A pool cleaner carries a hollow vessel at its front that the owner floods under water, so that its weight turns the cleaner back when it reaches the waterline; this is the vessel's right half, which meets the left one watertight on the middle plane. Measured from the turbine's axis, the chamber behind it reaches 54.5 mm forward, the turret above starts 59.5 mm up and reaches 35 mm forward, or 37 mm at its rings from 71 mm up, and the pods stand 67 mm either side of the middle. Below, the front scoop's roof rises from 30 mm forward and 62 mm down to 54 mm forward and 43 mm down, then more gently to 72 mm forward and 35 mm down, where it levels off. A round seal for an 18 mm port lies on a line that rises forward at 38°, from 54 to 63 mm out. The vessel slides 9 mm along that direction to open, guided by a 6 mm spacer, 8 mm long, through the body's 5 mm thick keel, 42.5 mm forward and 44.1 mm down. Air must escape at the top, and 20,000 are needed a year.

The vessel has to hold water, let it in and out by hand, and fit between turret, chamber, pods and scoop. I mould it in ASA, which stands sun and pool water, with a 2 mm wall that swells to about 60 mm from the middle and so clears the pods.

The port and a 4 mm vent in the crown both lie across the seam. Each half therefore has half of each opening, and the tool opens and shuts without slides. The seam's outer band stands 1.4 mm proud but starts 1.2 mm from the joint, so a matching band on the left half can cover the weld and its flash.

A hollow tail reaches down beside the keel and stands 2.6 mm from the middle, which leaves 0.1 mm to slide. Its underside clears the scoop by about 0.5 mm. Its 6.2 mm hole passes the spacer. The floor under the screw's head is 2.5 mm thick, thin enough for the spacer to stand proud, so the screw clamps the spacer and leaves the tail free on the keel.

The model, in CadQuery:

```python
"""Right ballast half, in side view: x runs back, y up and z to the left, with the middle plane at z = 0.

The origin is on the floor, 36.5 mm behind and 119 mm below the turbine's axis. The half is drawn toward +z, then mirrored to the right.
"""

import math
import cadquery as cq

WALL = 2.5
THIN = 2.0
DRAFT = 0.7
SCREW_HEAD = 6.6
TURBINE = (-36.5, 119)
STUB_FROM = 54.1
STUB_ANGLE = 142
BALLAST = [(-95, 188), (-112, 185), (-126, 173), (-134.5, 157), (-137, 142), (-134, 126), (-126, 111), (-116, 99), (-107, 90), (-98, 87),
           (-93, 94), (-94.5, 107), (-94.5, 119), (-94, 131), (-88, 146), (-78, 163), (-75, 176), (-82, 185)]
BALLAST_END = [(-101, 171), (-109, 169), (-118, 165), (-124, 156), (-127, 145), (-127, 133), (-123, 122), (-116, 114), (-111, 107), (-106, 104),
               (-102, 108), (-102, 116), (-101.5, 124), (-100.5, 133), (-97, 144), (-92, 156), (-91, 165), (-95, 170)]
BALLAST_SWELL = dict(width=59, at=168, slope=0.42, fullness=3.2, lean=0.1)
BALLAST_TAIL = [(-107, 93.5, 3), (-91.5, 77, 20), (-71, 62, 3), (-64.5, 69.5, 3), (-83, 85, 16), (-98, 101, 3)]
BALLAST_SCREW = (-79, 74.9)
SPACER = (6, 3.7, 8)
PORT_D = 18
SEAL_LENGTH = 9
VENT_D = 4  # in the ballast's crown
TAIL_FOOT, TAIL_HALF = WALL + 0.1, 14
SEAM_RISE, SEAM_HALF = 1.5, 3


def outline(corners, z, inset=0.0):
    """A wire at height z through anticlockwise corners (x, y, radius), drawn in by inset."""
    points = [cq.Vector(x, y, z) for x, y, _ in corners]
    turns = []
    for k, (_, _, radius) in enumerate(corners):
        come = (points[k] - points[k - 1]).normalized()
        go = (points[(k + 1) % len(points)] - points[k]).normalized()
        turn = math.atan2(come.cross(go).z, come.dot(go))
        tip = points[k] + cq.Vector(0, 0, 1).cross(come + go) * (inset / (1 + come.dot(go)))
        radius -= math.copysign(inset, turn)
        leg = radius * math.tan(abs(turn) / 2)
        middle = tip + (go - come).normalized() * (radius / math.cos(turn / 2) - radius)
        turns.append((tip - come * leg, middle, tip + go * leg))
    edges = []
    for k, turn in enumerate(turns):
        edges.append(cq.Edge.makeThreePointArc(*turn))
        edges.append(cq.Edge.makeLine(turn[2], turns[(k + 1) % len(turns)][0]))
    return cq.Wire.assembleEdges(edges)


def slope(height, draft=DRAFT):
    return abs(height) * math.tan(math.radians(draft))


def block(corners, z0, z1, inset=0.0):
    """An outline raised from z0 to z1, narrowing by its draft."""
    solid = cq.Solid.makeLoft([outline(corners, z, inset + slope(z - z0)) for z in (z0, z1)], True)
    return cq.Workplane(obj=solid)


def post(at, d, z0, z1):
    """A round boss or core pin, d across at z0, narrowing toward z1."""
    height = abs(z1 - z0)
    solid = cq.Solid.makeCone(d / 2, d / 2 - slope(height), height, cq.Vector(at[0], at[1], z0), cq.Vector(0, 0, z1 - z0))
    return cq.Workplane(obj=solid)


def drawn_in(points, inset):
    """The points of a smooth, anticlockwise outline, moved inward."""
    points = [cq.Vector(*p) for p in points]
    ways = [((points[(k + 1) % len(points)] - p).normalized() + (p - points[k - 1]).normalized()).normalized() for k, p in enumerate(points)]
    return [p + cq.Vector(0, 0, inset).cross(way) for p, way in zip(points, ways)]


def smooth(points, pace):
    """A closed spline through the points, paced like the outline pace."""
    steps = [math.dist(a, b) ** 0.5 for a, b in zip(pace, pace[1:] + pace[:1])]
    parameters = [sum(steps[:k]) for k in range(len(steps) + 1)]
    return cq.Wire.assembleEdges([cq.Edge.makeSpline(points, periodic=True, parameters=parameters)])


def swell(seam, end, wall, width, at, slope, fullness, lean):
    """A bulb that rises from its seam outline and rounds over to its end face, width high at height at; with a wall, the room inside."""
    low, high, sections = drawn_in(seam, wall), drawn_in(end, wall / 4), []
    floor = -1 if wall else 0
    for angle in range(0, 81, 8):
        c, s = math.cos(math.radians(angle)), math.sin(math.radians(angle))
        reach = (c ** fullness + s ** fullness) ** (-1 / fullness)
        rise, closed = s * reach, lean * s * reach + (1 - lean) * (1 - c * reach)
        points = [a + (b - a) * (closed / 0.85) for a, b in zip(low, high)]
        sections.append(smooth([cq.Vector(p.x, p.y, floor + rise * (width - wall * math.hypot(1, slope) - floor + slope * (p.y - at))) for p in points], seam))
    return cq.Workplane(obj=cq.Solid.makeLoft(sections))


def seam_plate(seam, inset, z0, z1, grown=0.0):
    """The seam's outline as a plate, which widens by grown from z0 to z1."""
    wires = [smooth([p + cq.Vector(0, 0, z) for p in drawn_in(seam, step)], seam) for z, step in ((z0, inset), (z1, inset - grown))]
    return cq.Workplane(obj=cq.Solid.makeLoft(wires, True))


def bulb_half(seam, end, shape, tail, screw, hole):
    """Half of a welded bulb with a raised, stepped seam, and a hollow tail that straddles the body's keel."""
    room = block(tail, TAIL_FOOT - 1, TAIL_HALF - THIN, inset=1.8).cut(seam_plate(seam, -SEAM_RISE - 0.1, 0, TAIL_HALF, 0.25))
    return (
        block(tail, TAIL_FOOT, TAIL_HALF)
        .faces(">Z").edges().fillet(2.5)
        .cut(room)
        .union(post(screw, 10.6, TAIL_HALF - 1.5, TAIL_FOOT))
        .cut(post(screw, SCREW_HEAD + 0.7, TAIL_HALF, TAIL_FOOT + WALL))
        .cut(cq.Workplane("XY").center(*screw).circle(hole / 2).extrude(TAIL_HALF))
        .union(swell(seam, end, 0, **shape))
        .union(seam_plate(seam, 0.1 - SEAM_RISE, 1.2, SEAM_HALF, 0.1))
        .cut(seam_plate(seam, -0.2, -2, 0))
        .cut(swell(seam, end, THIN, **shape))
    )


def ballast_openings():
    """The port, which the seal shuts, and the air vent in the crown."""
    x, crown = BALLAST[0]
    port = (
        cq.Workplane("YZ", origin=(STUB_FROM, 0, 0))
        .circle(PORT_D / 2)
        .extrude(SEAL_LENGTH + 1)
        .rotate((0, 0, 0), (0, 0, 1), STUB_ANGLE)
        .translate((*TURBINE, 0))
    )
    vent = cq.Workplane("ZX", origin=(x, crown - 4, 0)).circle(VENT_D / 2).extrude(7)
    return port, vent


def ballast_half():
    """Eased off its seal, the ballast floods or drains through its port, while air passes the vent. Shut, it stays full, and its weight turns the cleaner back at the waterline."""
    port, vent = ballast_openings()
    half = bulb_half(BALLAST, BALLAST_END, BALLAST_SWELL, BALLAST_TAIL, BALLAST_SCREW, SPACER[0] + 0.2)
    return half.cut(port).cut(vent)


result = ballast_half().mirror("XY")
```
